Gear thrust of up to 300 N, in either direction, pushes on the rear bearing of a robot's joint motor. If the bearing shifts, an encoder gap closes. This part holds its outer ring in place.

- Bearing: 30 × 42 × 7 mm. Its outer ring's face runs from about 38.5 to 42 mm across and stands 0.15 mm proud of the plate it sits in. Its other face rests on a lip of that plate.
- Three M3 screws, 8.8 with a locking patch, come through that plate on a 51 mm circle, 120° apart, and end 2 mm past the bearing's face.
- The rotor, 61.8 mm across, spins 2.6 mm from the bearing's face. Fixed windings start at 63.8 mm across.
- The shaft turns inside, 32.6 mm across.
- No nuts: the rotor leaves no room for them.
- Needed: 9,000 a year.

A flat ring is enough, and 9,000 a year suits a stamping. I use 2 mm DC01, zinc-plated against rust. It leaves 0.6 mm to the rotor.

The bore is 39 mm, so the ring bears only on the bearing's outer ring and stays 3.2 mm clear of the shaft. The outside is 58 mm, which leaves 2.9 mm to the windings and 2 mm of metal outside each screw hole.

With no room for nuts, the three holes are tapped M3. Two millimetres give four turns of thread, which is modest, but the thrust is only 300 / 3 = 100 N per screw besides the clamping force. That force sets the limit: in the softest DC01 (270 MPa) the thread strips at about 1.5 kN, and the usual 1.2 N m for an 8.8 M3 pulls 1.2 / (0.2 × 0.003) = 2,000 N. So the screws get only 0.5 N m on top of the drag of their locking patch, measured as they run in; that pulls about 830 N.

Because the bearing stands 0.15 mm proud, the ring presses on it first. The screws pull outside the bearing and dish the ring, so at roughly 350 N per screw its rim meets the plate. By then about 1 kN clamps the bearing, three times the thrust.

CAD program (CadQuery, mm):

```python
"""Large bearing retainer. Clamps the rear bearing's outer ring to the rear plate's lip."""

import cadquery as cq

# the fixed rear bearing: its retainer
lip_r = 19.5
retainer_r = 29
retainer_t = 2
retainer_screw = 3
retainer_screw_r = 25.5
motor_at = 120

retainer = (
    cq.Workplane("XY")
    .circle(retainer_r)
    .circle(lip_r)
    .extrude(retainer_t)
    .faces(">Z")
    .workplane(origin=(0, 0, retainer_t))
    .polarArray(retainer_screw_r, motor_at, 360, 3)
    .hole(retainer_screw)
)

result = retainer
```
